The bulkhead ahead of the petrol tank in a surveillance drone's pod holds the wing's two front brackets and shuts petrol off from the electrical bay; 60 are needed a year. Measured from the centre line and the ground, the hull is about 620 mm wide inside at height 611, with its belly at 345 and the deck's crown at 699; above 611 two wing ribs stand 573 apart, 15 mm square rails pass at ±70, 364.5, panel plugs of 50 mm at ±80, 640, and cable bushes for 20 mm holes at ±278, 510. Each bracket is pulled up with 1.3 kN at ±296, and hangs on M6 bolts at ±280, 560 and 584, and a strut's tab, 4.8 thick, 14 high and leaning 13.5°, pushes up or down with 1.4 kN at ±95, 372.

The frame has to spread a few bolt loads into a thin hull and close a bay. Plywood 9 mm thick does both: it bonds well along its edge, and each M6 bolt, at about 1.1 kN, bears on it with 1,100 / (6 x 9) = 20 MPa. Laser cutting needs no tooling and makes the curved outline and all the holes in one go.

A window of 420 x 154 mm with 28 mm corners takes out the lightly loaded middle; a thin sheet bonded over it keeps the bay shut. It leaves 70 mm of wood between its edge and the line of the bracket bolts. The head is 570 wide, 1.5 clear of each rib, and stops 12 under the deck's outside to leave room for a foam seal. A seal on the top alone lets petrol vapour pass each rib: through 1.5 mm beside the head, 3 under the rib's foot, and 10 between the rib and the plywood rib that ends the wing. The seal's designer is therefore asked to close these gaps too, with petrol-proof foam in line with the frame: 5 thick on the shoulders, and from there up to the deck 3 beside the head and its seal, and 13 outside the ribs. The foam outside the ribs is bonded into its gap before the wing is lowered, as it would buckle if the wing came down over it; talc on the foam beside the head lets the ribs slide past. The plywood rib's designer is asked to leave out its foremost lightening hole, about 40 across: it reaches 5 ahead of the frame, and vapour would pass through it behind the foam. The frame's flat shoulders and straight sides take this foam as they are. Until both pieces are changed, vapour can still reach the electrical bay, and no tank may be filled.

The rails have slots of 15.2 mm. The strut's tab bears on the ends of its slot with about 35 MPa, the highest pressure on the wood, so that joint is bonded and must be tested.

CAD program (CadQuery, mm):

```python
"""Main frame."""

import math
import cadquery as cq

SIDES = (1, -1)  # left, right
BOND = 0.08
POD_WALL = 1.8
CLEAR = {3: 3.4, 4: 4.5, 5: 5.5, 6: 6.6, 8: 9}  # ISO 273, medium


def sin(angle):
    return math.sin(math.radians(angle))


def cos(angle):
    return math.cos(math.radians(angle))


def tan(angle):
    return math.tan(math.radians(angle))


WING_Y, WING_Z, INCIDENCE = 1034, 636, 2
NOSE_Z = 518
CHINE_RISE = 6.5
RIM_DROP = 16
PLAN = ((0, 0), (15, 38), (60, 82), (165, 150), (290, 212), (450, 266), (615, 295), (770, 309), (950, 316), (1300, 316), (1530, 316),
        (1600, 307), (1660, 269), (1730, 203), (1810, 146), (1900, 116))  # y, half width
HULL_ROWS = ((0, 0, 0.16, 0.75, 0.55), (15, 34, 0.16, 0.75, 0.55), (60, 88, 0.16, 0.75, 0.55), (165, 156, 0.16, 0.76, 0.56), (290, 200, 0.16, 0.78, 0.58),
             (450, 229, 0.15, 0.8, 0.62), (615, 250, 0.12, 0.8, 0.66), (770, 267, 0.08, 0.8, 0.7), (930, 279, 0.04, 0.8, 0.7), (1100, 277, 0.04, 0.8, 0.7),
             (1300, 270, 0.04, 0.8, 0.7), (1530, 262, 0.04, 0.8, 0.7), (1660, 234, 0.04, 0.8, 0.7), (1810, 182, 0.04, 0.8, 0.7), (1900, 160, 0.04, 0.8, 0.7))  # y, depth, lean, rise, crown
DECK_ROWS = ((1000, -9, 702, 0.09, 0.7, 0.57), (1034, 17, 700, 0.1, 0.6, 0.55), (1070, 42, 699, 0.17, 0.4, 0.53), (1130, 64, 698, 0.26, 0.2, 0.5),
             (1210, 73, 697, 0.3, 0.1, 0.5), (1300, 69, 695, 0.3, 0.05, 0.5), (1400, 57, 691, 0.3, 0.05, 0.5), (1500, 40, 683, 0.3, 0.1, 0.5),
             (1580, 21, 673, 0.28, 0.25, 0.5), (1660, -1, 661, 0.2, 0.45, 0.52), (1730, -1, 648, 0.16, 0.5, 0.55), (1810, -1, 632, 0.16, 0.5, 0.55),
             (1900, -1, 616, 0.16, 0.5, 0.55))  # y, height of the edge over the rim, z of the crown, lean, rise, crown
LAP_GAP = 0.14
LEG_ROOT = (105, 341)
LEG_RISE = 13.5
LEG_SPACER = (25, 20)
LINK_T = 4.76
LINK_TAB = 14
LINK_TAB_AT = 12
MAIN_FRAME = (1074, 9, 611)  # y, t, top
SLOT_PLAY = 0.1
FRAME_HEAD, FRAME_SEAL = 285, 12  # half the width of a main frame between the root ribs; depth of its top under the deck
WINDOW = (420, 154, 28)
WINDOW_Z = 493
RAIL_X = 70
RAIL_Z = 357
RAIL = 15
BRACKET_BOLTS = ((280, 30), (280, 54))
BRACKET_TOP = 614
LOOM_WAY = (278, 510)
LOOM_GROMMET = (20, 12)
ROOT_PLUG_AT = (80, 640)
ROOT_PLUG_D = 50


def between(rows, at):
    """The row at that place, on curves that pass through the given rows and never overshoot them."""
    k = min(max(sum(row[0] <= at for row in rows) - 1, 0), len(rows) - 2)
    a, b = rows[k], rows[k + 1]

    def slope(i, j):
        p, q = ((rows[n + 1][j] - rows[n][j]) / (rows[n + 1][0] - rows[n][0]) for n in (max(i - 1, 0), min(i, len(rows) - 2)))
        return 2 * p * q / (p + q) if p * q > 0 else 0

    h = b[0] - a[0]
    t = (at - a[0]) / h
    return [(1 + 2 * t) * (1 - t) ** 2 * a[j] + t * (1 - t) ** 2 * h * slope(k, j) + t * t * (3 - 2 * t) * b[j] + t * t * (t - 1) * h * slope(k + 1, j)
            for j in range(1, len(a))]


def blunt(rows):
    """Rows against the root of the distance from the first, which rounds a nose."""
    return tuple((math.sqrt(row[0] - rows[0][0]), *row[1:]) for row in rows)


def along(rows, y):
    return between(blunt(rows), math.sqrt(max(y - rows[0][0], 1e-4)))


def bezier(points, t):
    while len(points) > 1:
        points = [a + (b - a) * t for a, b in zip(points, points[1:])]
    return points[0]


def chine_z(y):
    return NOSE_Z + y * tan(CHINE_RISE)


def rim_z(y):
    return WING_Z - RIM_DROP / cos(INCIDENCE) - (y - WING_Y) * tan(INCIDENCE)


def hull_form(y):
    depth, *arch = along(HULL_ROWS, y)
    step, blend = chine_z(y) - rim_z(y), 20
    edge = min(chine_z(y), rim_z(y)) - max(blend - abs(step), 0) ** 2 / (4 * blend)
    return along(PLAN, y)[0], edge, -depth, *arch


def deck_form(y):
    over, top, *arch = between(DECK_ROWS, y)
    return along(PLAN, y)[0], rim_z(y) + over, top - rim_z(y) - over, *arch


def under(form, y, k, depth):
    """The point at depth under a form's skin, and the outward normal there; k runs from 0 at the edge to 1 at the crown."""
    def skin(y, k):
        half, edge, high, lean, rise, crown = form(y)
        frame = [complex(half, 0), complex(half * (1 - lean), high * rise), complex(half * crown, high), complex(0, high)]
        return bezier(frame, max(k, 0)) + 3 * min(k, 0) * (frame[1] - frame[0]) + edge * 1j

    p, step = skin(y, k), 1e-3
    run, turn = (skin(y + step, k) - p) / step, skin(y, k + step) - skin(y, k - step)
    normal = (turn.imag, run.imag * turn.real - run.real * turn.imag, -turn.real)
    size = math.copysign(math.hypot(*normal), form(y)[2])
    normal = tuple(n / size for n in normal)
    return tuple(v - depth * n for v, n in zip((p.real, y, p.imag), normal)), normal


def on_station(form, station, k, depth):
    """Where the line k, at depth under the skin, crosses the plane y = station."""
    y = station
    for _ in range(80):
        point = under(form, y, k, depth)[0]
        miss = station - point[1]
        if abs(miss) < 1e-4:
            break
        y += miss
    return point


def arch(form, y, t, depth, first=0.0):
    """x, z along the arch that a plate from y to y + t can have at depth under the skin."""
    half = []
    for k in evenly(first, 1, 14):
        x, middle, z = on_station(form, y + t / 2, k, depth)
        nx, ny, nz = under(form, middle, k, depth)[1]
        back = abs(ny) * t / 2 / (nx * nx + nz * nz)
        half.append((x - nx * back, z - nz * back))
    return half + [(-x, z) for x, z in half[-2::-1]]


def evenly(first, last, count):
    return tuple(first + (last - first) * k / count for k in range(count + 1))


def both_sides(points):
    return [(side * x, y) for x, y in points for side in SIDES]


def hull_plate(frame):
    """The part of a frame that stands in the hull, up to the frame's top."""
    y, t, top = frame
    section = arch(hull_form, y, t, 2 * POD_WALL + LAP_GAP + BOND, 0.004)
    room = cq.Workplane("XY").box(800, top, t, centered=(True, False, False))
    return (
        cq.Workplane("XY")
        .spline(section, parameters=list(range(len(section))))
        .close()
        .extrude(t)
        .intersect(room)
    )


def under_deck(frame, depth, half=FRAME_HEAD):
    """The part of a main frame that stands between the root ribs, up to depth under the deck."""
    y, t, top = frame
    crown = arch(deck_form, y, t, depth)
    low = top - 10
    room = (
        cq.Workplane("XY")
        .box(2 * half, 800 - low, t, centered=(True, False, False))
        .translate((0, low, 0))
    )
    return (
        cq.Workplane("XY")
        .spline(crown, parameters=list(range(len(crown))))
        .lineTo(crown[-1][0], 500)
        .lineTo(crown[0][0], 500)
        .close()
        .extrude(t)
        .intersect(room)
    )


def link_slot(t):
    """The tab of a drag link bears on the ends of its slot, which is as wide as the laser needs."""
    up = LEG_SPACER[1] + LINK_TAB_AT
    x = LEG_ROOT[0] - LINK_T / 2 * cos(LEG_RISE) - up * sin(LEG_RISE)
    z = LEG_ROOT[1] - LINK_T / 2 * sin(LEG_RISE) + up * cos(LEG_RISE)
    return (
        cq.Workplane("XY")
        .box(0.75 * t, LINK_TAB + 2 * SLOT_PLAY, t, centered=(True, True, False))
        .rotate((0, 0, 0), (0, 0, 1), LEG_RISE)
        .translate((x, z, 0))
    )


def make_main_frame():
    t = MAIN_FRAME[1]
    width, height, radius = WINDOW
    window = (
        cq.Workplane("XY")
        .box(width, height, t, centered=(True, True, False))
        .edges("|Z")
        .fillet(radius)
        .translate((0, WINDOW_Z, 0))
    )
    slot = link_slot(t)

    # The outline, up to the room for the foam under the deck
    plate = hull_plate(MAIN_FRAME).union(under_deck(MAIN_FRAME, FRAME_SEAL))
    plate = plate.cut(window).cut(slot).cut(slot.mirror("YZ"))

    # The holes for rails, brackets and cables
    return (
        plate
        .pushPoints(both_sides([(RAIL_X, RAIL_Z + RAIL / 2)]))
        .rect(RAIL + 2 * SLOT_PLAY, RAIL + 2 * SLOT_PLAY)
        .cutBlind(t)
        .pushPoints(both_sides([(x, BRACKET_TOP - drop) for x, drop in BRACKET_BOLTS]))
        .circle(CLEAR[6] / 2)
        .cutBlind(t)
        .pushPoints(both_sides([LOOM_WAY]))
        .circle(LOOM_GROMMET[0] / 2)
        .cutBlind(t)
        .pushPoints(both_sides([ROOT_PLUG_AT]))
        .circle((ROOT_PLUG_D + 0.5) / 2)
        .cutBlind(t)
    )


result = make_main_frame()
```
